- Joins the tops of two upright leaf springs and carries one end of a shaking table.
- Datum: the table's underside, midway between the leaves; x runs from leaf to leaf.
- Leaves: 40 wide, inner faces at x ±60, each held by two M5 screws 22 apart, 8 below the datum.
- Table: three M5 screws from above, at x -44, 0 and 44.
- Below: two M6 cap screws at x ±27, with heads 10 across whose tops lie 20 below the datum. They are fitted and tightened from above after the leaves are clamped to this piece.
- Each leaf pushes up or down with up to 210 N; motion is ±1.5 mm at 22.5 Hz.
- 1,200 a year.

It moves with the table, so it should be light: I mill it from 6061, 120 x 40 x 16. The 16 mm height clamps each leaf over a square-edged band and still leaves 4 mm above the screw heads below.

The M6 screws can't be reached round the sides once the leaves are on. Two 11 mm holes at ±27 let both screw and key pass straight through the bar. The three M5 threads for the table lie between and outside them.

Each end has two M5 threads, 13 deep. They lie 11 mm to either side of the middle, so they pass beside the outer table thread without meeting it.

The leaf's push acts 16 mm beyond that thread: 210 × 16 = 3,360 N mm, or about 2 MPa there.

The part in build123d (millimetres):

```python
"""Leaf bar. It joins the tops of two leaves, and carries the table; the M6 screws below it go in through it.

z = 0 is the bar's underside, 16 below the table's."""

from build123d import *

UP = (0, 0, 1)
LOW, HIGH = (Align.CENTER, Align.CENTER, Align.MIN), (Align.CENTER, Align.CENTER, Align.MAX)
BOTH = (-1, 1)


def grid(xs, ys):
    return [(x, y) for x in xs for y in ys]


def row(count, pitch, middle=0):
    return [middle + (k - (count - 1) / 2) * pitch for k in range(count)]


PITCH = {3: 0.5, 4: 0.7, 5: 0.8, 6: 1, 8: 1.25, 10: 1.5, 12: 1.75, 16: 2}
TAP_DRILL = {3: 2.5, 4: 3.3, 5: 4.2, 6: 5, 8: 6.8, 10: 8.5, 12: 10.2, 16: 14}
LEAF_W = 40
LEAF_GRIP = 16
LEAF_SPAN = 120
LEAF_SCREWS = row(2, 22)
LEAF_THREAD = 13
STEM_BOLTS = row(2, 54)
STEM_ACCESS = 11
BAR_SCREWS = row(3, 44)


def facing(way, points):
    """Places whose z points out of a face: for its holes, and for the screws in them."""
    return [Plane(origin=p, z_dir=way).location for p in points]


def level(points, z, way=UP):
    return facing(way, [(x, y, z) for x, y in points])


def drilled(d, depth):
    Cylinder(d / 2, depth, align=HIGH, mode=Mode.SUBTRACT)


def tapped(d, depth):
    """A blind thread, drilled three pitches deeper."""
    drilled(d, depth)
    drilled(TAP_DRILL[d], depth + 3 * PITCH[d])


BAR_ENDS = [facing((s, 0, 0), [(s * LEAF_SPAN / 2, y, LEAF_GRIP / 2) for y in LEAF_SCREWS]) for s in BOTH]

with BuildPart() as bar:
    Box(LEAF_SPAN, LEAF_W, LEAF_GRIP, align=LOW)
    for holes, d in ((BAR_SCREWS, 5), (STEM_BOLTS, STEM_ACCESS)):
        with Locations(*level(grid(holes, [0]), LEAF_GRIP)):
            drilled(d, LEAF_GRIP)
    with Locations(*BAR_ENDS[0], *BAR_ENDS[1]):
        tapped(5, LEAF_THREAD)

result = bar.part
```
